This beam is one long side of a spraying drone's frame. It joins two corner blocks and carries the tank's load cells and the battery cradle. Datum: middle of its length and height, x toward the tail.

- Block shoulders stand 464.3 mm apart. Each block has a spigot 21.3 × 49.5 mm, 35 mm long, held by M6 screws at x = ±221.1, from above and below.
- The top face lies at z = +30 and the block's underside at -30.
- Load cells: M5 screws from above at x = -122, -108, -1 and 13.
- Battery cradle: M5 screws from above at x = 129 and 193.
- An 8 mm hose with a grommet for a 16 mm hole enters from below at x = -187. Power leads run lengthwise inside.
- The tank bulges: stay within 15 mm of the axis on each side.
- Bending in the vertical plane at full thrust: 183 N m at the hose hole, and up to about 215 N m near the load cells.
- Outdoors, in spray mist. 600 a year.

Leads must run inside and spigots must enter both ends, so the beam is a closed box. One extruded 6063 section, sawn and drilled, gives that without welding.

The cavity is 21.8 × 50 mm, which gives the spigots 0.5 mm of play in width and in height for the scatter of an extrusion, filled with adhesive. Outside it is 25 × 60 mm. The metal goes where bending and screws need it: the top and bottom are 5 mm thick, the sides only 1.6 mm. No nut can be reached inside, so the six M5 screws use threads in the 5 mm top.

The weakest section is at the 16 mm hose hole, which takes most of the lower flange's width. Its section modulus is about 4,000 mm³, so 183 N m gives 46 MPa, well under the alloy's yield of about 170 MPa. The M6 holes are 6.6 mm, drilled straight through both flanges. Anodising protects the beam from spray.

The part in FreeCAD (millimetres):

```python
"""Side beam."""

import math
import FreeCAD as App
import Part
from FreeCAD import Vector

FRONT, REAR = -1, 1
ROTOR_X = 767
ROTOR_Y = 577
ARM_ANGLE = {FRONT: 30, REAR: 26}
BEAM_X, BEAM_W, BEAM_H, BEAM_WEB, BEAM_FLANGE = 164.5, 25, 60, 1.6, 5
BLOCK_SHOULDER = 24
BLOCK_SCREW = 35
HOSE_HOLE_Y = -160
HOSE_HOLE_D = 16
CELL_YS = (-135, 80)
CELL_SCREWS = (40, 54)
CRADLE_Y = 188
CRADLE_SCREW = 32
CLEAR = {2.5: 2.9, 3: 3.4, 4: 4.5, 5: 5.5, 6: 6.6, 8: 8.4}
UP = Vector(0, 0, 1)
DOWN = Vector(0, 0, -1)
SIDES = (-1, 1)


def tan(angle):
    return math.tan(math.radians(angle))


BEAM_Y = {end: end * (ROTOR_Y - (ROTOR_X - BEAM_X) * tan(a)) for end, a in ARM_ANGLE.items()}
SIDE_BEAM_L = BEAM_Y[REAR] - BEAM_Y[FRONT] - 2 * BLOCK_SHOULDER
MID_Y = (BEAM_Y[REAR] + BEAM_Y[FRONT]) / 2


def drill(shape, points, d, depth, way=DOWN):
    return shape.cut([Part.makeCylinder(d / 2, depth, Vector(*p), way) for p in points])


def rounded_bar(length, width, height, radius):
    bar = Part.makeBox(length, width, height, Vector(-length / 2, -width / 2, -height / 2))
    return bar.makeFillet(radius, [e for e in bar.Edges if e.BoundBox.XLength > length / 2 and abs(e.CenterOfMass.x) < 1e-6])


def beam(length):
    outside = rounded_bar(length, BEAM_W, BEAM_H, 2)
    inside = rounded_bar(length, BEAM_W - 2 * BEAM_WEB, BEAM_H - 2 * BEAM_FLANGE, 1)
    return drill(outside.cut(inside), [(i * (length / 2 + BLOCK_SHOULDER - BLOCK_SCREW), 0, BEAM_H / 2) for i in SIDES], CLEAR[6], BEAM_H)


part = beam(SIDE_BEAM_L)
part = drill(part, [(y + way * along - MID_Y, 0, BEAM_H / 2) for y, way in zip(CELL_YS, (1, -1)) for along in CELL_SCREWS], 5, BEAM_FLANGE)
part = drill(part, [(HOSE_HOLE_Y - MID_Y, 0, -BEAM_H / 2)], HOSE_HOLE_D, BEAM_FLANGE, UP)
part = drill(part, [(CRADLE_Y + i * CRADLE_SCREW - MID_Y, 0, BEAM_H / 2) for i in SIDES], 5, BEAM_FLANGE)

result = part
Part.show(result)
```
